A tracked robot carries its drive unit on a flange ahead of the hull. On each side, something must lead the track's pull from that flange into the hull's side. Lengths run back from the flange's rear face, heights up from the underside of the floor.

Requirements:
- Pull: 1,600 N a side, pushing the flange back towards the hull. It acts at the track's sprocket, 250 mm from the robot's middle.
- Flange: 6 mm thick, 305 mm wide, from height -20 to 164.
- Floor: 2.5 mm thick and 300 mm wide, running forwards to the flange.
- Hull: 300 mm wide. Its front face is at 77, and its sides are flat from 92 on.
- All of these are welded aluminium sheet.
- Water and mud reach the part from both sides.
- Twenty a year.

The pull acts 100 mm outside the hull's side, and the flange, with the drive unit bolted to it, takes the bending from that. What reaches the hull's side pushes straight back, so a flat plate in line with that side carries it with little bending. I laser-cut it from 2.5 mm 5052, like the sheet it is welded to, and coat it with the hull.

It lies outside the floor's edge and the hull's side, which brings its outer face flush with the flange's edge at 152.5 mm from the middle. Along the flange it is 134 mm high. If only one track pulls, and the two plates alone hold the flange, 302.5 mm apart, the nearer one takes 1,600 x (250 + 151.25) / 302.5 = 2,122 N. The mean stress there is then 2,122 / (134 x 2.5) = 6.3 MPa, which is still low.

It is 125 mm long at the floor, so it laps the hull's flat side by 33 mm. From 61 mm back the top edge slopes down to a rear edge of 52 mm, so the plate hands its load over gradually. The two upper corners behind the flange are rounded to 10 mm.

The model, in build123d:

```python
"""Cheek. The flange's rear face is at x = -347, and x runs back; y is the height over the floor's underside, and z = 0 is the middle of the sheet."""

import math
from build123d import *

SPROCKET = (-421, 175)
HULL_T = 2.5
CHEEK_H, CHEEK_TOP_X, CHEEK_REAR_X, CHEEK_REAR_H = 134, -286, -222, 52
GEAR_FLANGE = 60
BULKHEAD_X = SPROCKET[0] + GEAR_FLANGE
BULKHEAD_T = 8
FLANGE_X = BULKHEAD_X + BULKHEAD_T
FLANGE_T = 6


def outline(corners, plane=Plane.XY):
    """A closed face through corners (x, y) or (x, y, fillet radius)."""
    points, ends, edges = [Vector(*c[:2]) for c in corners], [], []
    for k, here in enumerate(points):
        radius = corners[k][2] if len(corners[k]) > 2 else 0
        back, on = (points[k - 1] - here).normalized(), (points[(k + 1) % len(points)] - here).normalized()
        half = math.radians(back.get_angle(on)) / 2
        run = radius / math.tan(half)
        ends.append((here + back * run, here + (back + on).normalized() * (radius / math.sin(half) - radius) if radius else None, here + on * run))
    for (start, crown, end), following in zip(ends, ends[1:] + ends[:1]):
        if crown is not None:
            edges.append(Edge.make_three_point_arc(start, crown, end))
        if (following[0] - end).length > 1e-6:
            edges.append(Edge.make_line(end, following[0]))
    face = Face(Wire(edges))
    return plane * (face if face.normal_at().Z > 0 else -face)


front = FLANGE_X + FLANGE_T
with BuildPart() as cheek:
    extrude(outline([(front, 0), (CHEEK_REAR_X, 0), (CHEEK_REAR_X, CHEEK_REAR_H, 10), (CHEEK_TOP_X, CHEEK_H, 10), (front, CHEEK_H)]), HULL_T / 2, both=True)

result = cheek.part
```
